One part must serve six places in a walking toy: it carries a leg on a pin 15 mm from a shaft and parallel to it. Two places are driven, four idle.

Datum is the end face toward the toy's body, on the shaft axis; z points outward. All shafts are 2 mm steel and must stop at z = 5. The driven ones continue from there for 4.5 mm as a D, 1.8 mm in diameter with its flat 0.28 mm from the axis. The pin has a 2.9 mm shank and a 4 mm head that bears at z = 6. The leg runs against your outer face at z = 11 and sweeps across the shaft's axis. Screw heads on the body reach z = 1.2, with their edges 3.4 mm from the axis.

Stall torque is 40 mN m, possibly all on one crank. Pupils press the steel in by hand, with 80 N at most. 120,000 a year.

At 120,000 a year a moulding is cheap, and PP gives enough to be pressed on to steel. One shape covers both duties: the bore is round for 5 mm and then narrows to a D. Its ledge stops a plain shaft, while a driven shaft's tip passes on and keys in. At 40 mN m the flat bears 40 / (4.2 × 0.855² / 2) = 26 MPa on average, below PP's yield.

Both steel bores guide with 0.05 mm of play and are 0.1 mm tight over the last 1.1 mm only (`GRIP_L`). That takes 36 MPa × 6.9 mm² × 0.2 = 50 N. The tightest bore, 0.15 mm under its steel, takes 54 MPa × 6.9 mm² × 0.2 = 75 N, within the limit; tight over 1.5 mm, it would take 102, 22 past it.

The hub is 5 mm across and clears the screw heads. The 4 mm arm lies at its outer end, well above them. The eye stands 1 mm proud, so the leg rubs only there. A blind hole beside the pin keeps the eye's walls even. The mould parts in mid-arm, with 1° of draft.

CAD program (CadQuery, mm):

```python
"""Crank. The hub stands on z = 0; the arm lies along X at its outer end and is drafted both ways from its middle.
The hub's bore ends in a D: an idler shaft stops on its ledge, and a drive shaft's tip keys into it."""

import math

import cadquery as cq

SHAFT_D = 2
SHANK_D = 2.9  # the crank pin's shank
PRESS = 0.1  # by which a moulded bore is under its steel
PRESS_D = SHAFT_D - PRESS
GRIP_L = 1.1  # both steel bores are tight over this length only, to keep down the force that seats the steel
GUIDE_PLAY = 0.05  # in the rest of those bores
LEAD_IN = 0.3
DRAFT = 1
KEY_FLAT = 0.3  # from the axis to the flat in the crank
THROW = 15
EYE_FROM = 11  # centre of the oblong eye's inner end
CORE_DEPTH = 2.8  # a blind hole there, from the outer face, keeps the wall even
CRANK_L = 11
HUB_D = 5
HUB_DEPTH = 5  # to the ledge that a shaft stops on
BOSS_D = 6
ARM_T = 4
EYE_RISE = 1  # the eye stands proud, so that the leg plate sweeps clear of arm and hub
NECK_W = 3.5
NECK_R = 1.5
EYE_W = 5.5
THRUST_W = 5  # the raised face that the leg plate runs on
EDGE_R = 0.4
EYE_T = ARM_T + EYE_RISE
CRANK_PARTING = CRANK_L - EYE_T + ARM_T / 2


def grip_bore(diameter, depth):
    """A bore for steel of that diameter, from its mouth on z = 0: lead-in, guide, and the tight land at its far end."""
    guide, land = (diameter + GUIDE_PLAY) / 2, (diameter - PRESS) / 2
    return (
        cq.Workplane("XZ")
        .polyline([(0, 0), (guide + LEAD_IN, 0), (guide, LEAD_IN), (guide, depth - GRIP_L - LEAD_IN), (land, depth - GRIP_L), (land, depth), (0, depth)])
        .close()
        .revolve(360, (0, 0, 0), (0, 1, 0))
    )


def key_section(diameter, flat):
    """A D whose flat faces +X."""
    return cq.Sketch().circle(diameter / 2).push([(flat + diameter / 2, 0)]).rect(diameter, diameter, mode="s")


def neck_fillet(radius):
    """For an end of that radius: how far along X the neck fillet's centre is from it, and where the two touch."""
    y = NECK_W / 2 + NECK_R
    x = math.sqrt((radius + NECK_R) ** 2 - y**2)
    touch = radius / (radius + NECK_R)
    return x, x * touch, y * touch


eye = ((THROW + EYE_FROM) / 2, 0)
boss_x, boss_touch_x, boss_touch_y = neck_fillet(BOSS_D / 2)
eye_x, eye_touch_x, eye_touch_y = neck_fillet(EYE_W / 2)

arm = (
    cq.Workplane("XY", origin=(0, 0, CRANK_PARTING))
    .moveTo(boss_touch_x, boss_touch_y)
    .threePointArc((-BOSS_D / 2, 0), (boss_touch_x, -boss_touch_y))
    .tangentArcPoint((boss_x, -NECK_W / 2), relative=False)
    .lineTo(EYE_FROM - eye_x, -NECK_W / 2)
    .tangentArcPoint((EYE_FROM - eye_touch_x, -eye_touch_y), relative=False)
    .tangentArcPoint((EYE_FROM, -EYE_W / 2), relative=False)
    .lineTo(THROW, -EYE_W / 2)
    .threePointArc((THROW + EYE_W / 2, 0), (THROW, EYE_W / 2))
    .lineTo(EYE_FROM, EYE_W / 2)
    .tangentArcPoint((EYE_FROM - eye_touch_x, eye_touch_y), relative=False)
    .tangentArcPoint((EYE_FROM - eye_x, NECK_W / 2), relative=False)
    .lineTo(boss_x, NECK_W / 2)
    .tangentArcPoint((boss_touch_x, boss_touch_y), relative=False)
    .close()
    .extrude(ARM_T / 2, both=True, taper=DRAFT)
    .faces("|Z")
    .edges()
    .fillet(EDGE_R)
)

thrust = (
    cq.Workplane("XY", origin=(*eye, CRANK_PARTING))
    .slot2D(THROW - EYE_FROM + THRUST_W, THRUST_W)
    .extrude(CRANK_L - CRANK_PARTING, taper=DRAFT)
)
crank = arm.union(thrust).faces(">Z").edges().fillet(EDGE_R)

hub = cq.Workplane("XY", origin=(0, 0, CRANK_L - EYE_T)).circle(HUB_D / 2).extrude(EYE_T - CRANK_L, taper=DRAFT)
crank = crank.union(hub).faces("<Z").edges().fillet(EDGE_R)

key = (
    cq.Workplane("XY", origin=(0, 0, HUB_DEPTH))
    .placeSketch(key_section(PRESS_D, KEY_FLAT))
    .extrude(CRANK_L - HUB_DEPTH)
)
crank = (
    crank.cut(grip_bore(SHAFT_D, HUB_DEPTH))
    .cut(key)
    .cut(grip_bore(SHANK_D, EYE_T).translate((THROW, 0, CRANK_L - EYE_T)))
    .faces(">Z")
    .workplane(origin=(EYE_FROM, 0, CRANK_L))
    .hole(PRESS_D, CORE_DEPTH)
)

result = crank
```
